Large steel shells rest on idle rollers, each between two upright cheeks. The axle carries one roller and stands still.

- Cheeks: 31.75 mm thick, inner faces 270 mm apart, both bored 80 mm.
- Two spherical roller bearings, bore 80 mm and width 40 mm, sit midway between the cheeks with their centres 210 mm apart.
- Radial load: 220 kN, shared equally by the bearings.
- A flat locking plate, 9.53 mm thick, is screwed to the outer face of one cheek. Its straight upper edge lies 32 mm below the axle's centre line. It must stop the axle from turning and from sliding either way.
- The axle is drawn out past that cheek to change a roller.
- 24 a year.

Cheeks and bearings all have 80 mm bores, so one plain diameter serves everywhere: 79.98 mm, ground from end to end. It slides through both cheeks and both bearings without a step.

Each bearing passes 110 kN to the nearer cheek over a lever of 46 mm. That makes 5.1 kN m, or 101 MPa. The axle does not turn, so this stress never reverses, and C45 bar is strong enough untreated.

The axle is 347.5 mm long. One end is flush with the far cheek; the other stands 14 mm proud, with a flat-bottomed notch 10 mm wide and 8 mm deep. The locking plate slides up into it with 0.47 mm of play. The notch's floor stops rotation, and the 4 mm left outside it, together with the notch's inner side, stops sliding. Chamfers at both ends help it into the bores.

CAD program (build123d, mm):

```python
"""Roller axle, along Z; it lies level in use, with -Y down.

Its +Z end stands proud of the cheek, whose outer face is z = 0, and is notched for the locking plate (the keeper).
"""

from build123d import *

T32 = 31.75
ROLL_BEARING = (80, 140, 40)  # sealed spherical roller bearing BS2-2216
ROLL_CHEEK_GAP, ROLL_AXLE_PROUD = 270, 14
ROLL_AXLE_L = ROLL_CHEEK_GAP + 2 * T32 + ROLL_AXLE_PROUD
KEEPER_BITE = 8
KEEPER_NOTCH = 10


def turned(*corners, mode=Mode.ADD):
    """Corners (radius, z), revolved about Z."""
    with BuildSketch(Plane.XZ) as sketch:
        Polygon(*corners, align=None)
    return revolve(sketch.sketch, Axis.Z, mode=mode)


def block(x, y, z, radius=0, mode=Mode.ADD):
    """A box between pairs of coordinates, with all edges rounded if a radius is given."""
    solid = Solid.make_box(x[1] - x[0], y[1] - y[0], z[1] - z[0], Plane((x[0], y[0], z[0])))
    add(solid.fillet(radius, solid.edges()) if radius else solid, mode=mode)


radius = ROLL_BEARING[0] / 2 - 0.01
low = ROLL_AXLE_PROUD - ROLL_AXLE_L
with BuildPart() as part:
    turned((0, low), (radius - 2, low), (radius, low + 2), (radius, ROLL_AXLE_PROUD - 1), (radius - 1, ROLL_AXLE_PROUD), (0, ROLL_AXLE_PROUD))
    block((-radius, radius), (-radius, KEEPER_BITE - ROLL_BEARING[0] / 2), (0, KEEPER_NOTCH), mode=Mode.SUBTRACT)

result = part.part
```
